Inside a microscope's coarse knob, this wheel takes the fine drive's motion from a 12-tooth pinion, 3.5 to 1, and passes it to a steel pinion on its own axis. Heights count outward from the outer face of the knob's 3 mm plastic web: the driving pinion, module 0.4, 20 degrees, shifted +0.3 and 10.8 mm away, has teeth from 3.5 to 6.8 mm; the knob's shaft and nut, also centred 10.8 mm away, end at 3.5 mm, where a 3 mm shaft runs on; and the next wheel starts at 6.8 mm. The steel pinion has a 3 mm shank, knurled from 1 to 6.4 mm, and its 5.84 mm teeth, which begin 2.8 mm below the face, must pass with it through the web's 6.2 mm bearing hole; torque reaches 300 / 3.5 = 86 N mm, turned by hand, in 20,000 knobs a year.

Only light torque passes here, so the wheel is moulded in acetal, which slides well in a plastic hole and comes out of the mould with its teeth finished. The tooth force is 86 / 8.4 = 10 N. At the tip of a tooth it bends a root 0.69 mm thick and 2.6 mm wide with a lever of 0.84 mm, which gives 6 x 10 x 0.84 / (2.6 x 0.69 x 0.69) = 41 MPa. Acetal yields at about 65 MPa, so the teeth hold.

It has 42 teeth for the 3.5 ratio, shifted -0.3 to keep the 10.8 mm centres. The rim lies from 3.8 to 6.4 mm, 0.3 mm above the shaft's end and 0.4 mm below the next wheel. A 7 mm neck lifts it there, and its shoulder rests on the web.

Below the shoulder is a 6.12 mm journal, which runs in the 6.2 mm hole. Being larger than the steel pinion's teeth, it lets the joined pair go in from outside. The bore is moulded small and reamed to 2.93 mm, to grip the 3 mm shank truly on centre, while the knurl bites into the neck and rim.

CAD program (CadQuery, mm):

```python
"""Second planet gear. The outer face of the knob's web is at z = 36, and z points outward."""

import math
import cadquery as cq

MODULE, BACKLASH = 0.4, 0.05
WEB_Z = (33, 36)
WHEEL = (42, -0.3)
PLANET_PLAY = 0.08
SECOND_Z = (39.8, 42.4)
WEB_BORES = (6.2, 2.1, 2.1)


def polar(r, angle):
    return r * math.cos(math.radians(angle)), r * math.sin(math.radians(angle))


def gear(teeth, shift, start, end):
    """Involute gear at 20 degrees, with a tooth on +x."""
    pitch_r = MODULE * teeth / 2
    base = pitch_r * math.cos(math.radians(20))
    root = pitch_r + MODULE * (shift - 1.25)
    tip = pitch_r + MODULE * (shift + 1)
    low = max(base, root + 0.1)
    middle = (low + tip) / 2

    def involute(r):
        angle = math.acos(min(1, base / r))
        return math.tan(angle) - angle

    def half(r):
        thickness = MODULE * (math.pi / 2 + 2 * shift * math.tan(math.radians(20))) - BACKLASH
        return math.degrees(thickness / (2 * pitch_r) + involute(pitch_r) - involute(r))

    def side(r, way, k):
        return polar(r, k * 360 / teeth + way * half(max(r, low)))

    profile = cq.Workplane("XY", origin=(0, 0, start)).moveTo(*side(root, -1, 0))
    for k in range(teeth):
        if k:
            profile = profile.lineTo(*side(root, -1, k))
        profile = (
            profile.lineTo(*side(low, -1, k))
            .threePointArc(side(middle, -1, k), side(tip, -1, k))
            .lineTo(*side(tip, 1, k))
            .threePointArc(side(middle, 1, k), side(low, 1, k))
            .lineTo(*side(root, 1, k))
        )
    return profile.close().extrude(end - start)


SECOND_PINION_TOP = WEB_Z[0] + 0.2
SECOND_SHANK = 3
SECOND_JOURNAL = WEB_BORES[0] - PLANET_PLAY
SECOND_BORE = SECOND_SHANK - 0.07

# Journal and tapered hub
hub = (
    cq.Workplane("XZ")
    .polyline([
        (0, SECOND_Z[0]),
        (7.1 / 2, SECOND_Z[0]),
        (7 / 2, WEB_Z[1] + 0.05),
        (SECOND_JOURNAL / 2, WEB_Z[1] + 0.05),
        (SECOND_JOURNAL / 2, SECOND_PINION_TOP),
        (0, SECOND_PINION_TOP),
    ])
    .close()
    .revolve(360, (0, 0, 0), (0, 1, 0))
)

wheel = (
    hub.union(gear(*WHEEL, *SECOND_Z))
    .faces(">Z")
    .workplane(origin=(0, 0, SECOND_Z[1]))
    .hole(SECOND_BORE)
)

result = wheel
```
